A hand key winds a small clockwork through this arbor. Positions are from the middle of the frame, minus toward the key. The frame's limbs are 0.8 mm thick with inner faces at ±7.5 mm; the key's limb has a 5 mm hole, the other a 2.5 mm hole. Between them a plastic ratchet, from -7.3 to 5.4, must turn with the arbor; its bore is 3.9 mm up to 0.7 and at least 2.7 mm beyond. The key is 5.5 mm in diameter with an M3 thread 6 mm deep, and must tighten when it winds. The arbor goes in last, from the key's side, through parts already in place. Fingers may force it with 0.4 N m. 50,000 a year, in dry rooms.

Because it enters last from one side, every step must fall toward the far end: a 4.9 mm collar in the key's limb, 4 mm in the ratchet, and a 2.4 mm tail through the other limb. Heading makes such steps without waste, so it is C10C cold-heading steel with thread and knurl rolled, then zinc plated.

The 4 mm part is knurled and presses 0.1 mm tight into the ratchet. The collar's inner end stops against the ratchet at -7.3 mm.

The collar ends at -8.6 mm, 0.3 mm outside the limb, and the key tightens against that shoulder. Key and frame therefore never clamp each other, and the key, wider than the hole, keeps the arbor from sliding inward.

The M3 thread is 4.2 mm long and right-handed, so winding clockwise tightens it. Its 2.39 mm core is the thinnest loaded section: at most 400/2.68 = 150 MPa in shear at the forced torque, besides the tension from tightening.

CAD program (CadQuery, mm):

```python
"""Winding arbor."""

import cadquery as cq

BREAK = 0.1
PLAY = 0.1
MOULDED_PLAY = 0.2
LIMB_Y = 7.5
ARBOR_D, ARBOR_END, TAIL_FROM = 4, 8.6, 0.5
TAIL_HOLE_D, COLLAR_HOLE_D = 2.5, 5
THREAD_D = 3
THREAD_L = 4.2
ARBOR_STEPS = [
    (THREAD_D, -ARBOR_END - THREAD_L, -ARBOR_END),
    (COLLAR_HOLE_D - PLAY, -ARBOR_END, MOULDED_PLAY - LIMB_Y),
    (ARBOR_D, MOULDED_PLAY - LIMB_Y, TAIL_FROM),  # knurled for the ratchet
    (TAIL_HOLE_D - PLAY, TAIL_FROM, ARBOR_END)]


def half_section(steps):
    """The profile of a stepped round piece, with its outer corners broken."""
    radii, points = [0, *(d / 2 for d, _, _ in steps), 0], []
    for before, r, after, (_, start, end) in zip(radii, radii[1:], radii[2:], steps):
        points += [(r - BREAK, start), (r, start + BREAK)] if r - before > BREAK else [(r, start)]
        points += [(r, end - BREAK), (r - BREAK, end)] if r - after > BREAK else [(r, end)]
    return [(0, steps[0][1]), *points, (0, steps[-1][2])]


result = (
    cq.Workplane("XZ")
    .polyline(half_section(ARBOR_STEPS))
    .close()
    .revolve(360, (0, 0, 0), (0, 1, 0))
)
```
